Between a robot's wrist and its gripper servo goes a plate that lets the servo sit flat.

Datum: the servo's axis, with x toward its foot. The servo's back has a boss 12 mm across and 3.5 mm high, two plug sockets from x = 13 mm, and two cable hooks, 3 mm high, at x = 25 to 31.3 and up to 10 mm to each side. Its M2 nuts lie at x = 14.5, 22.5 and 30.5, y = ±13.5.

Below is a 3 mm ABS wrist plate, 38 mm wide over the bracket and 32 mm under the servo, with its own hole for the boss. Its window is as wide as this plate's but stops at x = 21 mm, so it is solid under the hooks. The servo's M2 x 10 screws rise through both plates. Two M2 cap heads, 3.8 x 2 mm, stand up from the wrist plate at (8, ±8) and hold it to the bracket. Under that, a 25 x 38 mm bracket offers nuts at (−8, ±16). If the hand strikes something and the wrist motor stalls, the joint here takes 1.1 N m. 2,000 a year, made as cheaply as possible.

Cut sheet is the cheap way here, and its thickness does the work. In 3.2 mm ABS the hooks fit with 0.2 mm to spare, and the 2 mm screw heads disappear. The boss goes right through and 0.3 mm into the plate below.

Sheet sold as 3 mm has no depth to spare, and may run 5% thin. The hooks then stand 0.15 mm proud, meet the wrist plate and keep the servo from sitting flat. Sheet of 3.2 mm, 5% thin, still measures 3.04 mm, and the servo's screws still fill their nuts.

The openings follow from that: a 12.5 mm hole for the boss, a 19.7 x 20.8 mm window for plugs and hooks, and two 4.2 mm holes round the screw heads. The narrowest strip left is 1.9 mm, outside the screw holes at (−8, ±16).

Six M2 holes match the servo's nuts, and two at (−8, ±16) reach the bracket's. Levered over the bracket's far edge, 20.5 mm from that pair, 1.1 N m pulls 54 N, or 27 N a screw, which ABS bears. Levered the other way, the wrist plate's two screws take the same pull.

Bending asks more. At the servo's first two screws, just past the bracket's edge, the wrist plate has only 9 mm of its width left. If this plate narrowed likewise, 1.1 N m, shared by the two plates, would give up to 39 MPa there, and 44 MPa if both sheets ran 5% thin. ABS yields at about 40 MPa. So this plate stays 38 mm wide right to its foot end, which the same 49 x 38 mm blank allows. That leaves 12.8 mm of its width at those screws, and 32 MPa, or 35 MPa with both sheets thin. Little is in hand even so: the first hand should be stalled against a block before the rest are cut.

The outline is 38 mm wide, 3 mm past the servo on each side, and 49 mm long in all.

The model, in CadQuery:

```python
"""Servo plate. Stands the gripper servo off: it takes the boss, the cable hooks and two screw heads."""

import cadquery as cq

GRID = 8  # hole grid of the bracket
M2_HOLE = 2.2
M2_SINK = 4.2  # hole that clears an M2 cap head
SIDES = (-1, 1)
FLANGE_ROW = 13.5
FLANGE_HOLES = [6.5 + GRID * k for k in range(4)]
BOSS_PLAY = 0.25
HOOK_PLAY = 0.4
BOSS_D = 12
HOOK_X = (4.5, 10)
WINDOW_R, HOOK_WINDOW_END = 0.5, 32  # cut-outs for a servo's plugs and hooks
FRAME_HALF, FRAME_LONG = 12.5, 19  # half sizes of the bracket
MOUNT_T, MOUNT_TOP, MOUNT_CHAMFER = 3.2, 36.5, 2  # even 5% thin, the sheet is thicker than the hooks are high
MOUNT_WINDOW_START = 12.3


def both_halves(points):
    """An outline from its half on +y, which runs from -x to +x."""
    return [(x, -y) for x, y in points] + points[::-1]


MOUNT_OUTER_HOLES = [(-GRID, s * 2 * GRID) for s in SIDES]
MOUNT_INNER_HOLES = [(GRID, s * GRID) for s in SIDES]
MOUNT_SERVO_HOLES = [(x, s * FLANGE_ROW) for x in FLANGE_HOLES[1:] for s in SIDES]
inner_hole = M2_SINK
window_end = HOOK_WINDOW_END

# Full width right to the foot end, for strength beside the window
half = [(-FRAME_HALF, FRAME_LONG - MOUNT_CHAMFER), (MOUNT_CHAMFER - FRAME_HALF, FRAME_LONG), (MOUNT_TOP, FRAME_LONG)]
window = (MOUNT_WINDOW_START, window_end)
window_cut = (
    cq.Workplane("XY")
    .box(window[1] - window[0], 2 * (HOOK_X[1] + HOOK_PLAY), MOUNT_T, centered=(True, True, False))
    .edges("|Z")
    .fillet(WINDOW_R)
    .translate((sum(window) / 2, 0, 0))
)

plate = (
    cq.Workplane("XY")
    .polyline(both_halves(half))
    .close()
    .extrude(MOUNT_T)
    .cut(window_cut)
    .faces(">Z")
    .workplane(origin=(0, 0, 0))
    .hole(BOSS_D + 2 * BOSS_PLAY)  # the servo's boss
    .pushPoints(MOUNT_OUTER_HOLES + MOUNT_SERVO_HOLES)
    .hole(M2_HOLE)
    .pushPoints(MOUNT_INNER_HOLES)
    .hole(inner_hole)
)

result = plate
```
